In a waist joint the output's angle must be read at the rear, where the circuit board is. We need a link that brings this angle back along the axis, through the hollow motor shaft, without slip.

From the link's rear end: a magnet ring with a 7.97 mm bore is pressed on over the first 4.9 mm. A bearing with an 8 mm bore, from 6.0 to 9.5 mm, steadies the link in the motor shaft. The shaft's 10 mm bore then surrounds it up to 66.4 mm and spins at up to 2,020 rpm. The output flange has an 8 mm bore from 78.9 to 89.9 mm, ending at a lip.

The link goes in from the output side, after the bearing is in place. A 5 mm knock-out rod must pass along the axis afterwards. It carries no load but the ring's inertia. Make 20 a year.

With no real torque to carry, stiffness comes free and fit is what matters. I take aluminium tube, 9 mm outside and 6 inside, which lets the knock-out rod through, and turn only its two ends.

The front end is 8.02 mm over 11.5 mm and presses into the output flange, so the tube can't slip. The rear end is 7.99 mm over 11 mm. It slides through the steadying bearing during assembly, and the magnet ring is pressed on it afterwards.

The full 9 mm begins 1.5 mm beyond the bearing, so the step never rubs on it. In between, the tube has 0.5 mm of air to the spinning shaft all round. Its length is 89.9 mm, which brings it up to the flange's lip.

Both turned ends keep a 1 mm wall. 6061-T6 is light and turns cleanly, and the part stays inside the joint, where nobody handles it, so it needs no coating.

CAD program (build123d, mm):

```python
"""Encoder tube 118."""

import math
from collections import namedtuple
from dataclasses import dataclass
from build123d import *

Bolt = namedtuple("Bolt", "size length sink")
Pins = namedtuple("Pins", "count d r depth")
Bearing = namedtuple("Bearing", "name bore outside width race")
B6804 = Bearing("6804", 20, 32, 7, 23.8)
MR128 = Bearing("MR128", 8, 12, 3.5, 9.8)


@dataclass(frozen=True)
class Module:
    """One size of joint module. z runs from the rear face to the output; angles are about z."""
    name: str
    gear_size: int
    rated: float  # N m at the output
    peak: float
    speed: float  # degrees a second
    d: float  # across the rear cover
    body_d: float  # across the red barrel
    cover: float  # lengths of rear cover, red barrel and the gear's front ring
    barrel: float
    ring: float
    nose: float  # output face beyond the front ring
    end_wall: float
    centre_hole: float
    windows: tuple  # angle, width, from z, to z; the first takes the power plug, the second the two bus plugs
    rim_r: float  # circle of the cover's screws
    rim_angles: tuple
    rim_bolt: Bolt
    front_r: float  # circle of the gear's screws and of the tapped holes between them
    front_count: int
    front_bolt: Bolt
    ring_bolt: Bolt  # holds a link's ring to the module
    ring_bore: float
    out_d: float
    out_r: float
    out_count: int
    out_size: float
    out_depth: float
    pins: Pins
    pilot_d: float
    pilot_h: float
    journal_r: float  # circle of a journal's screws in the rear cover
    journal_count: int
    journal_size: float
    room_d: float  # the rest lies inside
    board_angles: tuple
    lead_r: float  # the motor's three pins
    lead_pitch: float
    heat_pad: tuple  # between the board's bridge and the cover: radial, across
    shield_d: float
    stator_d: float
    stator_bore: float
    winding: float
    rotor_seat: float
    bearing: Bearing
    gear_d: float
    gear_depth: float
    flex_d: float
    mesh: float  # width of the gear's teeth
    grams: tuple  # stator, rotor; circular spline, flexspline, wave generator, outer and inner bearing ring, seal
    brake: bool = False

    red_end = property(lambda m: m.cover + m.barrel)
    face = property(lambda m: m.red_end + m.ring)
    out = property(lambda m: m.face + m.nose)
    gear_floor = property(lambda m: m.red_end - m.gear_depth)
    bulkhead = property(lambda m: m.gear_floor - BEARING_LIP - m.bearing.width)
    core_from = property(lambda m: m.cover + SHIELD_IN + BRAKE_H * m.brake + WINDING_GAP + m.winding)
    core_to = property(lambda m: m.bulkhead - WINDING_GAP - m.winding)
    front_bearing = property(lambda m: m.gear_floor - m.bearing.width)
    wave_from = property(lambda m: m.gear_floor + CAP_T + 0.5)
    wave_to = property(lambda m: m.wave_from + m.mesh)
    clip_z = property(lambda m: m.wave_to - CIRCLIP_SUNK)
    shield_rim = property(lambda m: round(m.shield_d * (1 + SHIELD_PRESS), 2))
    lip_d = property(lambda m: m.bearing.outside - 3)
    board_z = property(lambda m: m.end_wall + UNDER_BOARD)
    board_top = property(lambda m: m.board_z + BOARD_T)
    board_d = property(lambda m: m.room_d - 1)
    boss_r = property(lambda m: m.room_d / 2 - 3.5)
    power_x = property(lambda m: max(m.room_d / 2 - 1, POWER_CLEAR))
    bus_x = property(lambda m: m.room_d / 2 - 2)
    shaft_from = property(lambda m: m.board_top + RING_AWAY + RING_LIP)
    tube_from = property(lambda m: m.board_z - RING_AWAY - ENCODER_T + RING_LIP)
    tube_length = property(lambda m: m.out - 2 - m.tube_from)


SHIELD_IN = 3
SHIELD_PRESS = 0.0006
BEARING_LIP = 1.5
WINDING_GAP = 0.5
CAP_T = 1.5
CIRCLIP_SUNK = 2.5
TUBE_D, TUBE_BORE, TUBE_SEAT, TUBE_PRESS, TUBE_PLAY = 9, 6, 11.5, 0.02, 0.01  # both ends are turned to the MR128's bore
BOARD_T = 1.6
UNDER_BOARD = 3.5
ENCODER_T = 1.6
RING_AWAY = 1.4
RING_LIP = 0.6
BRAKE_H = 14
POWER_CLEAR = 29.5
SIZE_118 = Module(
    "118", 32, 137, 300, 120, d=118, body_d=118, cover=22, barrel=68, ring=8, nose=2, end_wall=7, centre_hole=9,
    windows=((60, 20, 10, 18.5), (0, 20, 10, 18.5)), rim_r=55, rim_angles=tuple(30 + 60 * k for k in range(6)), rim_bolt=Bolt(4, 25, 4.3),
    front_r=55, front_count=6, front_bolt=Bolt(4, 12, 4.2), ring_bolt=Bolt(4, 12, 4.5), ring_bore=100,
    out_d=78, out_r=22, out_count=8, out_size=5, out_depth=11, pins=Pins(2, 6, 22, 8), pilot_d=16, pilot_h=4, journal_r=12, journal_count=6, journal_size=4,
    room_d=100, board_angles=(100, 215, 330), lead_r=38, lead_pitch=7, heat_pad=(18, 21),
    shield_d=102, stator_d=100, stator_bore=62, winding=6, rotor_seat=32, bearing=B6804,
    gear_d=100, gear_depth=27.5, flex_d=80, mesh=10, grams=(750, 240, 238, 77, 300, 690, 470, 1.3))


def broken(points):
    """A turned section (radius, z) in which a third number chamfers that corner."""
    out = []
    for before, (r, z, *chamfer_by), after in zip(points[-1:] + points[:-1], points, points[1:] + points[:1]):
        for other in (before, after) if chamfer_by else ():
            way = (Vector(other[0], other[1]) - Vector(r, z)).normalized() * chamfer_by[0]
            out.append((round(r + way.X, 4), round(z + way.Y, 4)))
        if not chamfer_by:
            out.append((r, z))
    return out


def turn(points, mode=Mode.ADD):
    with BuildSketch(Plane.XZ) as section:
        Polygon(*broken(points), align=None)
    revolve(section.sketch, Axis.Z, mode=mode)


def tube_section(m):
    rear, front, bore, length = (MR128.bore - TUBE_PLAY) / 2, (MR128.bore + TUBE_PRESS) / 2, TUBE_BORE / 2, m.tube_length
    rear_to = math.ceil(m.shaft_from - m.tube_from + MR128.width + 1)
    return [(bore, 0), (rear, 0, 0.3), (rear, rear_to), (TUBE_D / 2, rear_to, 0.2), (TUBE_D / 2, length - TUBE_SEAT, 0.2), (front, length - TUBE_SEAT), (front, length, 0.3), (bore, length)]


def ring_piece(section):
    with BuildPart() as part:
        turn(section)
    return part.part


m = SIZE_118

result = ring_piece(tube_section(m))
```
